A desk riser is held at each height by two of these, one a side, so 40,000 are needed a year. Each slides in two 6 mm reamed holes in 3 mm steel plates; from the inner plate's inboard face, the outer plate's outboard face is 31.5 mm away. Inboard, after a 1.5 mm gap, a 5 mm thick steel arm swings past with 6 mm holes, and the locked arm pushes sideways with 1,420 N. A release fork pushes outboard on a loose 18 mm washer, 1.6 mm thick with a 6.4 mm bore, whose inboard face rests 7.4 mm outboard of the inner plate's inboard face; a return spring, 8.5 mm across, works between the washer's outboard side and the outer plate. It must find a hole that is 0.4 mm off, and the load must not push it out.

Side load, sliding and self-finding shape this pin. It is headed from 23MnB4 steel, hardened to 38 HRC, ground to 5.92 mm for 0.08 mm of play, and zinc plated.

The 9 mm head lands on the outer plate and sets how far the pin goes in. From there it is 38.3 mm long, which takes the nose through the whole arm and 0.3 mm beyond.

The last 3 mm taper at 8 degrees a side, so the tip is 0.4 mm smaller in radius and finds an offset hole. The slope, tan 8° = 0.14, is below a friction of about 0.17, so side load doesn't drive the pin out. Full diameter still bears on 2.3 mm of the arm.

A 5 mm groove takes an E-clip just outboard of the washer. The fork pulls the pin through this clip, and the spring pushes back on it. The groove is the weakest section, at about 350 MPa in bending, which the hardened steel carries.

The part in FreeCAD (millimetres):

```python
"""Lock pin."""

from math import radians, tan

import FreeCAD as App
import Part
from FreeCAD import Vector

ARM_T = 5
FRICTION_T = 1.5
LOCK_W = 31.5
PIN_D, PIN_NOSE, PIN_HEAD_D, PIN_HEAD_T = 5.92, FRICTION_T + ARM_T + 0.3, 9, 2  # ground, with play for the scatter of the holes
TAPER_L, TAPER_ANGLE = 3, 8  # the nose finds a hole 0.4 off, and is too slim to be pushed out by the load
COLLAR_X = 7.4
WASHER_T = 1.6
CLIP_X = COLLAR_X + WASHER_T
CLIP_GROOVE = 5
CLIP_T = 0.7
CLIP_SLOT = CLIP_T + 0.05
PIN_GRIP = LOCK_W - CLIP_X - CLIP_SLOT


def circles_at(shape, r, z):
    """The circular edges of radius r at height z."""
    return [
        e for e in shape.Edges
        if isinstance(e.Curve, Part.Circle)
        and abs(e.Curve.Center.z - z) < 1e-4
        and abs(e.Curve.Radius - r) < 1e-4
    ]


def make_pin(d, length, head_d, head_t, groove_d, groove_at, groove_w, taper_l, taper_angle):
    """A headed pin that points down from its head's bearing face, grooved for an E-clip."""
    tip = d / 2 - taper_l * tan(radians(taper_angle))
    points = [
        (0, -length),
        (tip, -length),
        (d / 2, taper_l - length),
        (d / 2, -groove_at - groove_w),
        (groove_d / 2, -groove_at - groove_w),
        (groove_d / 2, -groove_at),
        (d / 2, -groove_at),
        (d / 2, 0),
        (head_d / 2, 0),
        (head_d / 2, head_t),
        (0, head_t),
    ]
    profile = Part.makePolygon([Vector(x, 0, z) for x, z in points + points[:1]])
    pin = Part.Face(profile).revolve(Vector(0, 0, 0), Vector(0, 0, 1), 360)
    pin = pin.makeFillet(0.4, circles_at(pin, tip, -length))
    pin = pin.makeFillet(0.5, circles_at(pin, head_d / 2, head_t))
    # the corner under the head
    return pin.makeFillet(0.1, circles_at(pin, d / 2, 0))


d = PIN_D

result = make_pin(d, LOCK_W + PIN_NOSE, PIN_HEAD_D, PIN_HEAD_T, CLIP_GROOVE, PIN_GRIP, CLIP_SLOT, TAPER_L, TAPER_ANGLE)
Part.show(result)
```
